- Carries a servo's motor, potentiometer, gear pins and output bearing. Dry, dusty use; 30,000 yearly.
- Origin: centre of lower rim, z up, mm. Covers at z 0 and 16.9; bay 41.3 x 20.7.
- 2 mm screws at (±18.3, ±8); top cover's 2 mm locating hole at (-5, -7.8) and 2 x 2.3 slot, long in y, at (-5, 7.8).
- x -11.2: bearing, bore 6, underside z 17.8, 143 N radial. Round it the 15.35 output gear, from z 18 up. Potentiometer below: face z 12.4, pilot 4, shaft 3, 1.7 screw at (-13.7, 7).
- x 6.45: 17 x 12 motor, face z 12.4, boss 5, M1.6 screws at y ±5.5, 1.6 polarity hole at x 12.45, 3.5 pinion to z 15.5.
- x -1.2: 3.5 bush on z 13.9; 12.95 gear, z 14.4 to 15.4, meets the pinion.
- x 6.9: 2 mm pin from z 17.4; gear rests at z 19.8, hollow 7.4 from 15.8.
- Board top z 0; 5.6 x 3.8 lead seal in the -x end wall at z 1.7.
- Gear centres within 0.05.

Motor and potentiometer come from below and gears from above, so one 1.5 mm deck between them carries their seats. Glass-filled nylon, injection moulded with 1 mm walls round the motor room and half a degree of draft, gives deck, bosses and seats in one shot.

The bearing sits on a 5.99 mm journal above a 6.8 mm boss. Three 1.2 mm ribs tie that boss to the walls against the 143 N.

The far pin stands almost over the motor pinion. A 6.6 mm turret covers the pinion, is cut open toward the gear it drives, and holds the pin 2.4 mm deep. It leaves 0.4 mm inside the gear's hollow.

A 1.5 mm pip enters the motor's polarity hole, so the motor seats one way only. Two cradle arcs guide it in. Their ends and two wall ribs stop at z 0 and seat the board. Two 1.99 mm dowels locate the top cover. The end notch is 3.4 mm high, so it squeezes the 3.8 mm seal.

The model, in FreeCAD:

```python
"""Middle case, z = 0 on its lower rim. Names that start with Z_ are heights over the servo's floor, 3.5 mm below that rim."""

import math
import FreeCAD as App
import Part
from FreeCAD import Vector

CASE_L = 40.8
CASE_W = 20.2
CORNER_R = 1.5
DRAFT = 0.5  # degrees
WALL = 1.0
DECK_T = 1.5
Z_LOWER_SEAM = 3.5
Z_UPPER_SEAM = 20.4
LEAN = math.tan(math.radians(DRAFT))
TOP_L = CASE_L - 2 * LEAN * (Z_UPPER_SEAM - Z_LOWER_SEAM)
TOP_W = CASE_W - 2 * LEAN * (Z_UPPER_SEAM - Z_LOWER_SEAM)
SEAM_BEVEL = 0.3
LIP_T, LIP_H, LIP_PLAY = 0.8, 0.8, 0.1  # lips that close the seams
PEG_X, PEG_Y, PEG_D, PEG_H, PEG_POST_R = -5, 7.8, 2, 2, 1.8  # two dowels set the top cover on the middle case
PEG_PLAY = 0.01
PEG_CORE_D = 1.6
LEAD_IN, INNER_R = 0.3, 0.3  # at bores and in the inside corners
SCREW_X, SCREW_Y = 36.6, 16
SCREW_CLEAR = 2.2
POST_R = 2.0
# Gears: module, teeth, shift, tip diameter
MOTOR_PINION, WHEEL_1 = (0.3, 9, 0.4, 3.5), (0.3, 42, -0.4, 12.95)
PINION_1, WHEEL_2 = (0.3, 11, 0.4, 4.14), (0.3, 43, -0.4, 13.26)
PINION_3, OUTPUT_WHEEL = (0.4, 13, 0.3, 6.2), (0.4, 37, -0.3, 15.35)


def centres(pinion, wheel):
    return pinion[0] * (pinion[1] + wheel[1]) / 2


OUTPUT_X = -11.2
MIDDLE_X = OUTPUT_X + centres(PINION_3, OUTPUT_WHEEL)
FAR_X = MIDDLE_X + centres(PINION_1, WHEEL_2)
MOTOR_X = MIDDLE_X + centres(MOTOR_PINION, WHEEL_1)
MOTOR_D = 17
MOTOR_BOSS_D = 5
MOTOR_BOSS_H = 1
MOTOR_SCREW_D = 1.6
MOTOR_SCREW_PITCH = 11
KEY_R, KEY_D, KEY_H, KEY_PLAY = 6, 1.6, 0.8, 0.1  # one hole in its face takes a pip; the + tab is then toward -y
SPOT_FACE_D, SPOT_FACE_DEPTH = 3.6, 0.2  # under the motor screws
CRADLE_PLAY, CRADLE_T, CRADLE_ARC = 0.2, 0.9, 80
Z_DECK = 15.9  # underside
Z_DECK_TOP = Z_DECK + DECK_T
PIN_D, MIDDLE_PIN_L, FAR_PIN_L = 2, 12.8, 7.8  # snug in bushes and turret
GEAR_GAP = 0.4
BUSH_D = 3.5
BUSH_FLANGE_T = 0.3
WHEEL_1_T = 1.0
BELL_H = 5.6
BELL_WEB = 1.4
TURRET_D, TURRET_BORE, TURRET_PIN_BOSS_D, TURRET_GAP, THRUST_H = 6.6, 4.4, 3, 0.3, 0.2
Z_GEAR_1 = Z_DECK_TOP + BUSH_FLANGE_T + THRUST_H
Z_GEAR_2 = Z_GEAR_1 + WHEEL_1_T + GEAR_GAP
Z_TURRET = Z_GEAR_2 + BELL_H - BELL_WEB - THRUST_H
Z_FAR_PIN = Z_DECK + MIDDLE_PIN_L - FAR_PIN_L
Z_TURRET_ROOM = Z_FAR_PIN - 0.8
BEARING = (6, 10, 2.5)
Z_LOWER_BEARING = 21.3
JOURNAL_D = BEARING[0] - 0.01
DECK_BOSS_D = 6.8
DECK_RIB_T, Z_DECK_RIB = 1.2, 20.9
POT_PILOT_D = 4
POT_PILOT_H = 1.4
POT_SHAFT_D = 3
POT_SHAFT_L = 10.2
POT_EAR_R = 7.4
POT_EAR_ANGLE = 110
POT_SCREW_D = 1.7
POT_SCREW_PILOT = 1.4
POT_BOSS_H = Z_DECK_RIB - Z_DECK
POT_EAR_X = POT_EAR_R * math.cos(math.radians(POT_EAR_ANGLE))
POT_EAR_Y = POT_EAR_R * math.sin(math.radians(POT_EAR_ANGLE))
CLAMP_X = -8
CLAMP_Y = 6.9
CLAMP_T = 0.9
Z_BOARD = Z_LOWER_SEAM  # upper face, 0.4 from the motor's plastic end cap
Z_LEAD = 5.2
NECK = (5.6, 3.8)


def height(z):
    return z - Z_LOWER_SEAM


def edges_at(shape, z):
    """The edges whose centres lie at height z"""
    return [e for e in shape.Edges if abs(e.CenterOfMass.z - z) < 0.01]


def rectangle(x0, y0, x1, y1, radius=0):
    """Corners for outline()"""
    return [(x0, y0, radius), (x1, y0, radius), (x1, y1, radius), (x0, y1, radius)]


def outline(corners, z, inset=0):
    """Level wire around right-angled corners (x, y, radius), counter-clockwise, with its sides moved in by inset."""
    points = [Vector(x, y, z) for x, y, radius in corners]
    bends = []
    for i, (x, y, radius) in enumerate(corners):
        before = (points[i] - points[i - 1]).normalize()
        after = (points[(i + 1) % len(points)] - points[i]).normalize()
        turn = before.cross(after).z  # 1 to the left, -1 to the right
        inward = after - before
        corner = points[i] + inward * (turn * inset)
        r = radius - turn * inset if radius else 0
        bends.append((corner - before * r, corner + inward * (r * (1 - math.sqrt(0.5))), corner + after * r))
    edges = []
    for i, (start, middle, end) in enumerate(bends):
        edges.append(Part.LineSegment(bends[i - 1][2], start).toShape())
        if corners[i][2]:
            edges.append(Part.Arc(start, middle, end).toShape())
    return Part.Wire(edges)


def drafted(corners, z, rise, lean=LEAN):
    """Prism over a level outline, its sides leaning in as they rise (out, if lean is negative)."""
    return Part.makeLoft([outline(corners, z), outline(corners, z + rise, lean * rise)], True, True)


def motor_room():
    """The hollow below the deck, with the four screw posts left standing and its ceiling rounded"""
    x, y = CASE_L / 2 - WALL, CASE_W / 2 - WALL
    post_x, post_y = SCREW_X / 2 - POST_R, SCREW_Y / 2 - POST_R
    r = WALL / 2  # rounds the corners beside the posts
    plan = [
        (x, -post_y, r), (x, post_y, r), (post_x, post_y, POST_R),
        (post_x, y, r), (-post_x, y, r), (-post_x, post_y, POST_R),
        (-x, post_y, r), (-x, -post_y, r), (-post_x, -post_y, POST_R),
        (-post_x, -y, r), (post_x, -y, r), (post_x, -post_y, POST_R),
    ]
    hollow = drafted(plan, 0, height(Z_DECK))
    return hollow.makeFillet(INNER_R, edges_at(hollow, height(Z_DECK)))


def gear_well(length, width):
    """The hollow above the deck, with screw posts and dowel posts left standing and its floor rounded"""
    z = height(Z_DECK_TOP)
    r = WALL / 2  # drawn smaller by r, then offset to round the corners beside the posts
    plan = Part.makePlane(length - 2 * r, width - 2 * r, Vector(r - length / 2, r - width / 2, z))
    posts = [(x, y, POST_R) for x in (-SCREW_X / 2, SCREW_X / 2) for y in (-SCREW_Y / 2, SCREW_Y / 2)]
    posts += [(PEG_X, y, PEG_POST_R) for y in (-PEG_Y, PEG_Y)]
    for x, y, radius in posts:
        plan = plan.cut(Part.Face(Part.Wire(Part.makeCircle(radius + r, Vector(x, y, z)))))
    plan = plan.Faces[0].makeOffset2D(r)
    hollow = plan.extrude(Vector(0, 0, Z_UPPER_SEAM - Z_DECK_TOP))
    return hollow.makeFillet(INNER_R, edges_at(hollow, z))


def outer_rim(part, length, width, z):
    """The edges at height z that lie on a rectangle: those of the lips that meet the other cover first."""
    return [
        e for e in edges_at(part, z)
        if abs(e.CenterOfMass.x) > length / 2 - 0.01 or abs(e.CenterOfMass.y) > width / 2 - 0.01
    ]


def centred_box(length, width, rise, x, z):
    return Part.makeBox(length, width, rise, Vector(x - length / 2, -width / 2, z))


def cradle_outline(middle, z, swell=0):
    """Arc-shaped slot around the motor, its sides moved out by swell"""
    radius = MOTOR_D / 2 + CRADLE_PLAY + 0.1 + CRADLE_T / 2
    t = CRADLE_T / 2 + swell
    middle = math.radians(middle)
    first = middle - math.radians(CRADLE_ARC / 2)
    last = middle + math.radians(CRADLE_ARC / 2)

    def at(r, angle):
        return Vector(MOTOR_X + r * math.cos(angle), r * math.sin(angle), z)

    first_tip = at(radius, first) + Vector(math.sin(first), -math.cos(first), 0) * t
    last_tip = at(radius, last) + Vector(-math.sin(last), math.cos(last), 0) * t
    arcs = [
        Part.Arc(at(radius + t, first), at(radius + t, middle), at(radius + t, last)),
        Part.Arc(at(radius + t, last), last_tip, at(radius - t, last)),
        Part.Arc(at(radius - t, last), at(radius - t, middle), at(radius - t, first)),
        Part.Arc(at(radius - t, first), first_tip, at(radius + t, first)),
    ]
    return Part.Wire([arc.toShape() for arc in arcs])


def gear_side_boss(x, radius, rise):
    """Drafted round boss on the deck, cut away for gear 1"""
    z = height(Z_DECK_TOP)
    gap_r = WHEEL_1[3] / 2 + TURRET_GAP
    boss = Part.makeCone(radius, radius - LEAN * rise, rise, Vector(x, 0, z))
    return boss.cut(Part.makeCone(gap_r, gap_r + LEAN * rise, rise, Vector(MIDDLE_X, 0, z)))


def relief_notch():
    """The notch in the middle case's end wall that takes the strain relief's neck"""
    x = -CASE_L / 2
    rise = 2 * (Z_LEAD - Z_LOWER_SEAM)
    low = (NECK[0] + 0.1) / 2
    high = low - rise * math.tan(math.radians(2 * DRAFT))
    notch = Part.makePolygon([
        Vector(x, -low, 0), Vector(x, low, 0), Vector(x, high, rise), Vector(x, -high, rise), Vector(x, -low, 0),
    ])
    return Part.Face(notch).extrude(Vector(2 * WALL, 0, 0))


seam = height(Z_UPPER_SEAM)
deck = height(Z_DECK)
deck_top = height(Z_DECK_TOP)
seat_h = BEARING[2]
lip_l, lip_w = TOP_L - 2 * (WALL + LIP_PLAY), TOP_W - 2 * (WALL + LIP_PLAY)

case = drafted(rectangle(-CASE_L / 2, -CASE_W / 2, CASE_L / 2, CASE_W / 2, CORNER_R), 0, seam)
case = case.makeChamfer(SEAM_BEVEL, edges_at(case, 0))

# Motor room below the deck and gear well above it
case = case.cut(motor_room())
case = case.cut(gear_well(lip_l - 2 * LIP_T, lip_w - 2 * LIP_T))

# Lips inside the top cover's rim, and the two dowels that locate it
lips = centred_box(lip_l, SCREW_Y - 2 * POST_R - 0.6, LIP_H, 0, seam)
lips = lips.fuse(centred_box(SCREW_X - 2 * POST_R - 0.6, lip_w, LIP_H, 0, seam))
lips = lips.cut(centred_box(lip_l - 2 * LIP_T, lip_w - 2 * LIP_T, LIP_H, 0, seam))
lips = lips.cut(centred_box(2 * PEG_POST_R + WALL, CASE_W, LIP_H, PEG_X, seam))
case = case.fuse(lips).removeSplitter()
case = case.makeChamfer(LEAD_IN, outer_rim(case, lip_l, lip_w, seam + LIP_H))
for y in (-PEG_Y, PEG_Y):
    peg = Part.makeCylinder((PEG_D - PEG_PLAY) / 2, PEG_H, Vector(PEG_X, y, seam))
    case = case.fuse(peg.makeChamfer(LEAD_IN, edges_at(peg, seam + PEG_H)))
    # their posts are cored from below
    case = case.cut(Part.makeCylinder(PEG_CORE_D / 2, Z_UPPER_SEAM - WALL - Z_DECK, Vector(PEG_X, y, deck)))

# Cradle that guides the motor in, and two wall ribs: their ends seat the board
board = height(Z_BOARD)
seat_rise = Z_DECK - Z_BOARD
for middle in (0, 180):
    wires = [cradle_outline(middle, board), cradle_outline(middle, board + seat_rise, LEAN * seat_rise)]
    case = case.fuse(Part.makeLoft(wires, True, True))
reach = (CASE_W - WALL) / 2 - CLAMP_Y
for y in (CLAMP_Y, -CLAMP_Y - reach):
    clamp = rectangle(CLAMP_X - CLAMP_T / 2, y, CLAMP_X + CLAMP_T / 2, y + reach)
    case = case.fuse(drafted(clamp, board, seat_rise, -LEAN))

# Pip that lets the motor in one way only
pip = Part.makeCylinder((KEY_D - KEY_PLAY) / 2, KEY_H, Vector(MOTOR_X + KEY_R, 0, deck - KEY_H))
case = case.fuse(pip.makeChamfer(LEAD_IN, edges_at(pip, deck - KEY_H)))
case = case.removeSplitter()

# Hollow boss that carries the lower bearing and pilots the potentiometer; three ribs tie it to the walls
side_reach = (lip_w - LIP_T) / 2 / math.sin(math.radians(POT_EAR_ANGLE))
end_reach = (lip_l - LIP_T) / 2 + OUTPUT_X
for angle, length in ((POT_EAR_ANGLE, side_reach), (180, end_reach), (-POT_EAR_ANGLE, side_reach)):
    rib = drafted(rectangle(0, -DECK_RIB_T / 2, length, DECK_RIB_T / 2), deck_top, Z_DECK_RIB - Z_DECK_TOP)
    rib.rotate(Vector(0, 0, 0), Vector(0, 0, 1), angle)
    rib.translate(Vector(OUTPUT_X, 0, 0))
    case = case.fuse(rib)
case = case.fuse(gear_side_boss(OUTPUT_X, DECK_BOSS_D / 2, Z_LOWER_BEARING - Z_DECK_TOP))
journal = Part.makeCylinder(JOURNAL_D / 2, seat_h - 0.1, Vector(OUTPUT_X, 0, height(Z_LOWER_BEARING)))
journal = journal.makeChamfer(LEAD_IN, edges_at(journal, height(Z_LOWER_BEARING) + seat_h - 0.1))
case = case.fuse(journal)
output = Vector(OUTPUT_X, 0, deck)
case = case.cut(Part.makeCylinder(POT_SHAFT_D / 2 + 0.1, POT_SHAFT_L, output))
case = case.cut(Part.makeCylinder(POT_PILOT_D / 2 + 0.025, POT_PILOT_H + 0.2, output))
case = case.cut(Part.makeCone(POT_PILOT_D / 2 + LEAD_IN, POT_PILOT_D / 2, LEAD_IN, output))

# Boss for the potentiometer's screw
ear = Vector(OUTPUT_X + POT_EAR_X, POT_EAR_Y, deck)
case = case.fuse(Part.makeCylinder(POT_SCREW_D, POT_BOSS_H, ear))
case = case.cut(Part.makeCylinder(POT_SCREW_PILOT / 2, POT_BOSS_H, ear))
case = case.removeSplitter()

# Turret over the motor pinion: open toward gear 1, with the far pin in its top
case = case.fuse(gear_side_boss(FAR_X, TURRET_D / 2, Z_TURRET - Z_DECK_TOP))
pin_boss_h = Z_TURRET - Z_TURRET_ROOM
case = case.fuse(Part.makeCone(
    TURRET_PIN_BOSS_D / 2, TURRET_PIN_BOSS_D / 2 - LEAN * pin_boss_h, pin_boss_h,
    Vector(FAR_X, 0, height(Z_TURRET_ROOM))))
case = case.cut(Part.makeCylinder(PIN_D / 2, Z_TURRET - Z_FAR_PIN, Vector(FAR_X, 0, height(Z_FAR_PIN))))
case = case.cut(Part.makeCone(PIN_D / 2, PIN_D / 2 + 0.15, LEAD_IN, Vector(FAR_X, 0, height(Z_TURRET) - LEAD_IN)))
motor = Vector(MOTOR_X, 0, deck)
case = case.cut(Part.makeCylinder(TURRET_BORE / 2, Z_TURRET_ROOM - Z_DECK, motor))
case = case.cut(Part.makeCylinder(MOTOR_BOSS_D / 2 + 0.015, MOTOR_BOSS_H + 0.1, motor))
case = case.cut(Part.makeCone(MOTOR_BOSS_D / 2 + LEAD_IN, MOTOR_BOSS_D / 2, LEAD_IN, motor))
for y in (-MOTOR_SCREW_PITCH / 2, MOTOR_SCREW_PITCH / 2):
    case = case.cut(Part.makeCylinder(MOTOR_SCREW_D / 2 + 0.1, DECK_T, Vector(MOTOR_X, y, deck)))
    case = case.cut(Part.makeCylinder(
        SPOT_FACE_D / 2, SPOT_FACE_DEPTH, Vector(MOTOR_X, y, deck_top - SPOT_FACE_DEPTH)))

# Seat of the middle pin's bush
case = case.cut(Part.makeCylinder(BUSH_D / 2, DECK_T, Vector(MIDDLE_X, 0, deck)))
case = case.cut(Part.makeCone(BUSH_D / 2, BUSH_D / 2 + 0.15, LEAD_IN, Vector(MIDDLE_X, 0, deck_top - LEAD_IN)))

# Screw holes, drafted from both ends, and the notch for the strain relief
waist = seam / 2
for x in (-SCREW_X / 2, SCREW_X / 2):
    for y in (-SCREW_Y / 2, SCREW_Y / 2):
        case = case.cut(Part.makeCone(SCREW_CLEAR / 2, SCREW_CLEAR / 2 + LEAN * waist, waist, Vector(x, y, waist)))
        case = case.cut(Part.makeCone(SCREW_CLEAR / 2 + LEAN * waist, SCREW_CLEAR / 2, waist, Vector(x, y, 0)))
case = case.cut(relief_notch())

result = case.removeSplitter()
Part.show(result)
```
